An action camera rides on top of a quadcopter's nose and is tilted by hand. Design its mount.

Datum: the deck's top face, midway between four threaded posts under it; x points to the tail, in mm.
- Post axes: (±20, ±14), M3, screwed from above through the deck.
- The deck ends 24 ahead of the datum. Behind, a battery pad begins at x = 26 on the centre line and slants back to x = 36 at its edges.
- The camera's foot has two tongues, each 3 thick, at 6.2 pitch, with round ends of 7.5 radius. An M5 thumb screw crosses them into a nut 8 across flats, which should stay in the mount when the screw is out.
- Camera up to 160 g, pressing with 9 N at full throttle.
- Outdoor use. 500 a year, with no budget for tooling.

With 500 a year and no tooling money, I print this in PA12 powder, base down. The shape then follows the camera's foot.

Three prongs leave two gaps of 3.3 mm for the 3 mm tongues. The middle prong is 2.9 mm thick, which keeps the 6.2 mm pitch, and the outer ones are 5 mm. Their ends are 15 mm round, and the cross hole is 5.5 mm. Its axis lies 8 mm above the base, so the tongues' 7.5 mm ends turn with 0.5 mm to spare. Spread over three prongs, 9 N is slight; the fitting sets their size. Fillets of 3.5 mm join their feet to the base at front and rear.

One outer prong has a hexagonal pocket, 8.3 mm across flats and 3 mm deep. Three crush ribs leave 7.5 mm (`M5_NUT_GRIP`). Ribs that leave 7.8 mm would grip a full 8 mm nut, but M5 nuts may be as small as 7.78 mm, and those would sit with 0.02 mm of play and drop out. At 7.5 mm the ribs bite even the smallest nut by 0.28 mm, which is 0.14 mm at each rib. The base is 2 mm thick and reaches out to four 3.5 mm screw holes.

The model, in CadQuery:

```python
"""Camera mount. The brief's datum lies at x = -108 here; z = 0 is the deck's top face."""

import math

import cadquery as cq

M3_PLASTIC_HOLE = 3.5
NOSE_POST = (-128, 14)
CAGE_POST = (-88, 14)
MOUNT_T, MOUNT_X = 2, -108
MOUNT_OUTLINE = [(-123.5, 0, 4), (-132, 11.5, 4), (-132, 17.5, 4), (-97, 17, 8), (-84.5, 21, 5), (-82, 13, 5), (-90.5, 0, 4)]
PRONG_D, PRONG_RISE, PRONG_FOOT = 15, 8, 3.5
PRONG_MID, PRONG_GAP, PRONG_OUTER = 2.9, 3.3, 5
M5_HOLE, M5_NUT_AF, M5_NUT_DEPTH = 5.5, 8.3, 3
M5_NUT_GRIP, NUT_RIB_R, NUT_RIB_LEAD = 7.5, 0.6, 1  # three crush ribs keep any ISO 4032 nut, 7.78 to 8 across flats
SIDES = (-1, 1)


def pairs(*points):
    """Each point on both sides of the centre line."""
    return [(x, side * y) for x, y in points for side in SIDES]


def both_halves(half):
    return half + [(x, -y, r) for x, y, r in reversed(half) if y]


LONG_POSTS = pairs(NOSE_POST, CAGE_POST)


def pointed_rib(radius, length, lead):
    """A round rib below z = 0, with a cone above it as its lead-in."""
    return (
        cq.Workplane("XZ")
        .polyline([(0, -length), (radius, -length), (radius, 0), (0, lead)])
        .close()
        .revolve(360, (0, 0, 0), (0, 1, 0))
        .val()
    )


r, axis = PRONG_D / 2, MOUNT_T + PRONG_RISE
width = PRONG_MID + 2 * (PRONG_GAP + PRONG_OUTER)

# plate
corners = both_halves(MOUNT_OUTLINE)
mount = (
    cq.Workplane("XY")
    .polyline([(x, y) for x, y, _ in corners])
    .close()
    .pushPoints(LONG_POSTS)
    .circle(M3_PLASTIC_HOLE / 2)
    .extrude(MOUNT_T)
)
for x, y, radius in corners:
    mount = mount.edges(cq.selectors.NearestToPointSelector((x, y, MOUNT_T / 2))).fillet(radius)

# prongs, with rounded feet
foot_x, foot_z = r + PRONG_FOOT, MOUNT_T + PRONG_FOOT
mid_x = foot_x - PRONG_FOOT * math.sqrt(0.5)
mid_z = foot_z - PRONG_FOOT * math.sqrt(0.5)
prongs = (
    cq.Workplane("XZ", origin=(MOUNT_X, 0, 0))
    .moveTo(-foot_x, MOUNT_T)
    .lineTo(foot_x, MOUNT_T)
    .threePointArc((mid_x, mid_z), (r, foot_z))
    .lineTo(r, axis)
    .threePointArc((0, axis + r), (-r, axis))
    .lineTo(-r, foot_z)
    .threePointArc((-mid_x, mid_z), (-foot_x, MOUNT_T))
    .close()
    .moveTo(0, axis)
    .circle(M5_HOLE / 2)
    .extrude(width / 2, both=True)
)
gaps = (
    cq.Workplane("XY", origin=(0, 0, MOUNT_T))
    .pushPoints(pairs((MOUNT_X, (PRONG_MID + PRONG_GAP) / 2)))
    .rect(PRONG_D + 2 * PRONG_FOOT, PRONG_GAP)
    .extrude(PRONG_RISE + r)
)
mount = mount.union(prongs).cut(gaps)

# nut pocket and its crush ribs
nut = (
    cq.Workplane("XZ", origin=(MOUNT_X, -width / 2, axis))
    .polygon(6, M5_NUT_AF / math.cos(math.pi / 6))
    .extrude(-M5_NUT_DEPTH)
)
rib = pointed_rib(NUT_RIB_R, M5_NUT_DEPTH - NUT_RIB_LEAD, NUT_RIB_LEAD)
ribs = (
    cq.Workplane("XZ", origin=(MOUNT_X, -(width / 2 - NUT_RIB_LEAD), axis))
    .polarArray(M5_NUT_GRIP / 2 + NUT_RIB_R, 90, 360, 3)
    .eachpoint(lambda loc: rib.moved(loc), useLocalCoordinates=True)
)
mount = mount.cut(nut).union(ribs)

result = mount
```
